Please design the post that ties a nail clipper's lever to its lower jaw. Take the underside of the lower jaw as zero.

The post enters from below through a 4.3 mm hole in that jaw, whose lower rim is rounded 0.5 mm. It passes a 5.2 mm hole in the upper jaw, 8.5 to 10.8 mm up. It then carries a 2 mm cross pin with its axis 12.8 mm up. The pin is held in the lever's fork, which is 4.6 mm wide and whose root sweeps a circle of 2.85 mm radius about the pin.

Below zero there is 1.8 mm of depth before the clipper's base, in an opening 10.6 mm wide.

A normal cut pulls on the post with 520 N, a very hard squeeze with 1,300 N. The user turns it by hand at each use. It gets wet. We make 200,000 a year.

A headed pin at this volume is a cold heading job: stainless 420 wire, upset at one end, cross drilled, then hardened.

The shank is 4 mm, which turns freely in the lower jaw. The cross hole is 2.15 mm, so the pin is free in it, and it leaves 4.4 mm² of steel. That is 118 MPa in a normal cut and about 295 MPa in the hardest squeeze.

The head is 8.5 mm across, to spread the pull well beyond the hole. It is domed and 1.7 mm deep, so it stays 0.1 mm inside the base. A 0.2 mm fillet joins it to the shank and fits within the rounded rim of the jaw's hole.

The top stands 2 mm above the pin's axis. A square corner there would reach 2.83 mm from the pin and almost touch the fork's root. A 0.3 mm chamfer brings it down to 2.62 mm.

The model, in CadQuery:

```python
"""Post."""

import math

import cadquery as cq

LEAF_T = 2.3  # thickness of each jaw
LIP_H = 2
JAW_GAP = 2.2
RAMP_H = 2 * LIP_H + JAW_GAP
POST_D, POST_CHAMFER = 4, 0.3
POST_HEAD_D, POST_HEAD_H, POST_RIM, POST_FILLET = 8.5, 1.7, 0.5, 0.2
POST_TOP, POST_HOLE = 2, 2.15  # height above the pin's axis, and the cross hole
PIN_H = 2
FLOOR_T = 1.8
LOWER_Z = FLOOR_T
JOINT_Z = LOWER_Z + LEAF_T
UPPER_Z = JOINT_Z + RAMP_H
LEVER_Z = UPPER_Z + LEAF_T
PIN_Z = LEVER_Z + PIN_H
POST_HOLE_Z = PIN_Z - LOWER_Z


def post_section():
    r, top, head = POST_D / 2, POST_HOLE_Z + POST_TOP, POST_HEAD_D / 2
    dome_h = POST_HEAD_H - POST_RIM
    dome_r = (head**2 + dome_h**2) / (2 * dome_h)
    half = math.asin(head / dome_r) / 2
    dome_mid = (dome_r * math.sin(half), -POST_HEAD_H + dome_r * (1 - math.cos(half)))
    return (
        cq.Workplane("XZ")
        .moveTo(0, -POST_HEAD_H)
        .threePointArc(dome_mid, (head, -POST_RIM))
        .lineTo(head, 0)
        .lineTo(r + POST_FILLET, 0)
        .tangentArcPoint((-POST_FILLET, POST_FILLET))
        .lineTo(r, top - POST_CHAMFER)
        .lineTo(r - POST_CHAMFER, top)
        .lineTo(0, top)
        .close()
    )


post = post_section().revolve(360, (0, 0, 0), (0, 1, 0))
cross_hole = (
    cq.Workplane("YZ", origin=(0, 0, POST_HOLE_Z))
    .circle(POST_HOLE / 2)
    .extrude(POST_D, both=True)
)

result = post.cut(cross_hole)
```
